This is the output of a hand-turned mechanism. It swings about a fixed point above it, which is our datum.

Three hinge axes run from the point down and outward at 45 degrees, 120 degrees apart. Each has a flanged F608 bearing (22 mm outside, 7 mm wide, flange 25 × 1.5 mm), with its plain face 72 mm from the point and its flange on the far side. The links lie beyond the bearings and push them toward the point. Their 30 mm bosses start at 86.6 mm, with 13 mm collars reaching in to 82.6 mm. The bores must aim at the point within 1 mm.

A pointer 35 mm across at its foot stands 66 mm below the point. It has a central socket 12.2 mm wide and 3.5 mm deep, and a 4.8 mm screw with a 9.1 mm head pulls it down from below with 400 N.

A hand may push down with 50 N. Fifty a year, indoors.

The pointer wants a flat, level seat and the bearings want seats at 45 degrees. A PETG print with its disc on the bed gives both. The pointer's seat is a top face, and the slanted bearing seats need no supports, which would scar them. Only the bends of the necks are supported.

The disc is 50 mm across and 12 mm thick. Three 15 mm necks, with 12 and 15 mm bend radii, lead to lugs 30 mm across. Each bearing enters from the link's side until its flange meets a shoulder, so the load presses it home. If one shoulder took the whole 50 N, it would see 50 / 75 mm² = 0.7 MPa.

Slanted seats print less accurately, so the wall leaves 0.2 mm round the bearing for epoxy, and crush ribs hold it while a fixture aims the bore. A peg 12 mm across and 3 mm high centres the pointer, and a 5.3 mm hole passes its screw.

The part in FreeCAD (millimetres):

```python
"""Platform. A disc with three necks bent up to the lugs. The origin is the centre of rotation."""

import math

import FreeCAD as App
import Part
from FreeCAD import Vector

PIVOT_SLOPE = 45  # pivot axis, from the pointer
PIVOT_REACH = 72  # centre to the upper face of a lug
LUG_ANGLES = (0, 240, 120)  # the lugs' directions round the pointer's axis
SMALL_D = 22
SMALL_W = 7
RIM_T = 1.5
BEARING_EDGE = 0.3  # corners of the bearings' rings
PRESS = 0.2  # on crush ribs
LEAD = 0.5  # lead-in chamfers
EDGE = 0.4  # chamfer on edges that lie on the bed
CRUSH_COUNT, CRUSH_W, CRUSH_H, CRUSH_RAMP = 12, 0.8, 0.3, 1  # ribs in every bearing seat
BOSS_D = 30
BOSS_T = 12
RIM_ROOM_D = 25.6  # in a lug's underside; the load presses the bearing's flange onto its floor
DISC_D, DISC_T, DISC_DROP = 50, BOSS_T, 66  # its top lies DISC_DROP under the centre
NECK_W, NECK_INNER_R, NECK_OUTER_R, NECK_BLEND = 15, 12, 15, 3
PEG_D, PEG_H = 12, 3  # stands on the disc and centres the pointer's foot
TAPPING_HOLE_D = 5.3
X, Y, Z = Vector(1, 0, 0), Vector(0, 1, 0), Vector(0, 0, 1)


def axis_frame(azimuth, slope):
    """A joint's frame at the centre: the joint lies along -Z, +X points up and outward."""
    return App.Placement(Vector(), App.Rotation(Z, azimuth) * App.Rotation(Y, -slope))


def pivot_face(azimuth):
    """The face of a lug that shows the bearing, seen from the centre; +Z runs into the lug."""
    return axis_frame(azimuth, PIVOT_SLOPE) * App.Placement(Vector(0, 0, -PIVOT_REACH), App.Rotation(X, 180))


def on_slope(slope, reach, drop=None):
    """(radius, height from the centre) of a point on a boss's face: its middle, or where it has the given drop."""
    s, c = math.sin(math.radians(slope)), math.cos(math.radians(slope))
    if drop is not None:
        return (reach - drop * c) / s, -drop
    return reach * s, -reach * c


def profile(points, y=0):
    """A face parallel to the XZ plane from (radius, z) corners."""
    corners = [Vector(r, y, z) for r, z in points]
    return Part.Face(Part.makePolygon(corners + corners[:1]))


def turned(points):
    """A solid of revolution about Z from (radius, z) corners."""
    return profile(points).revolve(Vector(), Z, 360)


def crush_ribs(wall, crest, root, mouth):
    """Ribs on a round wall, from z = root toward the mouth, where they ramp down into it; wall and crest are radii."""
    back, ramp = 2 * wall - crest, mouth + math.copysign(CRUSH_RAMP, root - mouth)
    box = Part.makeBox(4 * CRUSH_H, CRUSH_W, 2 * max(root, mouth), Vector(wall - 2 * CRUSH_H, -CRUSH_W / 2, 0))
    boxes = [box.rotated(Vector(), Z, (i + 0.5) * 360 / CRUSH_COUNT) for i in range(CRUSH_COUNT)]
    ring = turned([(back, root), (crest, root), (crest, ramp), (wall, mouth), (back, mouth)])
    return ring.common(Part.makeCompound(boxes))


def seat_radii(bearing_d):
    """The wall of a bearing's seat, and the crests of its ribs."""
    crest = (bearing_d - PRESS) / 2
    return crest + CRUSH_H, crest


def pivot_seat():
    """The room for an F608 in a lug: it goes in from the link's side until its flange meets the shoulder, and then lies flush with the upper face."""
    (wall, crest), rim, shoulder, e = seat_radii(SMALL_D), RIM_ROOM_D / 2, SMALL_W - RIM_T, BEARING_EDGE
    # shoulder and ribs
    room = turned([(0, 0), (wall + e, 0), (wall, e), (wall, shoulder - e), (wall + e, shoulder), (rim, shoulder), (rim, BOSS_T - LEAD), (rim + LEAD, BOSS_T), (0, BOSS_T)])
    room = room.rotated(Vector(), Z, 180 / CRUSH_COUNT)  # puts the wall's seam under a rib
    return room.cut(crush_ribs(wall, crest, e, shoulder - e))


def neck_joints(shape, direction):
    """The straight edges along a direction that run through the whole thickness of a boss or the disc."""
    edges = []
    for edge in shape.Edges:
        span = edge.Vertexes[-1].Point - edge.Vertexes[0].Point
        if abs(span.dot(direction)) > BOSS_T - 0.01 and edge.Length < BOSS_T + 0.01:
            edges.append(edge)
    return edges


upper, lower, bottom, root = PIVOT_REACH, PIVOT_REACH + BOSS_T, DISC_DROP + DISC_T, DISC_D / 3
inner_bend, outer_bend = on_slope(PIVOT_SLOPE, upper, drop=DISC_DROP), on_slope(PIVOT_SLOPE, lower, drop=bottom)
side = profile([(root, -bottom), outer_bend, on_slope(PIVOT_SLOPE, lower), on_slope(PIVOT_SLOPE, upper), inner_bend, (root, -DISC_DROP)], -NECK_W / 2)
neck = side.extrude(Vector(0, NECK_W, 0))
for (r, z), radius in ((inner_bend, NECK_INNER_R), (outer_bend, NECK_OUTER_R)):
    neck = neck.makeFillet(radius, [e for e in neck.Edges if (e.CenterOfMass - Vector(r, 0, z)).Length < 0.01])

face = pivot_face(0)
boss = Part.makeCylinder(BOSS_D / 2, BOSS_T).rotated(Vector(), Z, 180)  # the seam lies in the neck
lug = neck.fuse(boss.transformed(face.toMatrix())).removeSplitter()
lug = lug.makeFillet(NECK_BLEND, neck_joints(lug, face.Rotation.multVec(Z)))
lug = lug.cut(pivot_seat().transformed(face.toMatrix()))

peg, hole, top = PEG_D / 2, TAPPING_HOLE_D / 2, PEG_H - DISC_DROP
disc = Part.makeCylinder(DISC_D / 2, DISC_T, Vector(0, 0, -bottom))
platform = disc.multiFuse([lug.rotated(Vector(), Z, angle) for angle in LUG_ANGLES]).removeSplitter()
platform = platform.makeFillet(NECK_BLEND, neck_joints(platform, Z))
# The pointer's peg, and the hole of its screw, whose head bears on the face that lay on the bed
platform = platform.fuse(turned([(0, -DISC_DROP), (peg, -DISC_DROP), (peg, top - LEAD), (peg - LEAD, top), (0, top)])).removeSplitter()
platform = platform.cut(turned([(0, -bottom), (hole + EDGE, -bottom), (hole, EDGE - bottom), (hole, top), (0, top)]))

result = platform
Part.show(result)
```
